- Keeps the inner rings of two 6205 wheel bearings apart on a 25 mm axle.
- The outer rings rest on shoulders 21 mm apart in the housing.
- Each inner ring has a 25 mm bore and is about 33.6 mm outside. The seals begin there and must not be touched.
- An axle nut clamps rings and spacer together with about 15 kN.
- It sits in the closed space between two sealed bearings.
- The same piece serves all four wheels: 240 a year.

The length matters most. With the outer rings on shoulders 21 mm apart, a spacer that is too short lets the nut pull the inner rings together and load the balls sideways. The usual ±0.2 mm would let it come out at 20.8 mm. So it is turned from bar and its ends are faced to between 21.00 and 21.05 mm, square to the bore; the program notes these limits for the drawing. The housings matter as much: at ±0.2 mm their shoulders could stand 21.2 mm apart, and even this spacer would be too short. So the designers of the front hub and the bearing carrier are asked to hold the shoulders 20.95 to 21.00 mm apart. The spacer is then never the shorter of the two, and at most 0.1 mm the longer.

The bore is 25.3 mm, loose on the axle, because the rings do the centring. The outside is 32 mm, which bears on most of the ring's face and lies 0.8 mm inside the seal's edge when centred, and still about 0.65 mm where the loose bore lets it sit to one side. That leaves about 300 mm² of steel, so the 15 kN clamp makes 50 MPa, which free-cutting steel carries easily.

The outer edges have 0.3 mm chamfers, so that no burr holds a ring off its face. It stays uncoated: the space is sealed, and plating would only add to the length.

CAD program (FreeCAD, mm):

```python
"""Bearing spacer."""

import FreeCAD as App
import Part
from FreeCAD import Vector

B6205 = (25, 52, 15)
BEARING_GAP = 21  # between the two bearings of a wheel

bore_radius = (B6205[0] + 0.3) / 2
outer_radius = 32 / 2
chamfer = 0.3

# Limits for the drawing: length 21.00 to 21.05, so that it is never shorter than the gap between the housing's shoulders
profile = Part.makePolygon([
    Vector(bore_radius, 0, 0),
    Vector(outer_radius - chamfer, 0, 0),
    Vector(outer_radius, 0, chamfer),
    Vector(outer_radius, 0, BEARING_GAP - chamfer),
    Vector(outer_radius - chamfer, 0, BEARING_GAP),
    Vector(bore_radius, 0, BEARING_GAP),
    Vector(bore_radius, 0, 0),
])
spacer = Part.Face(profile).revolve(Vector(0, 0, 0), Vector(0, 0, 1), 360)

result = spacer
Part.show(result)
```
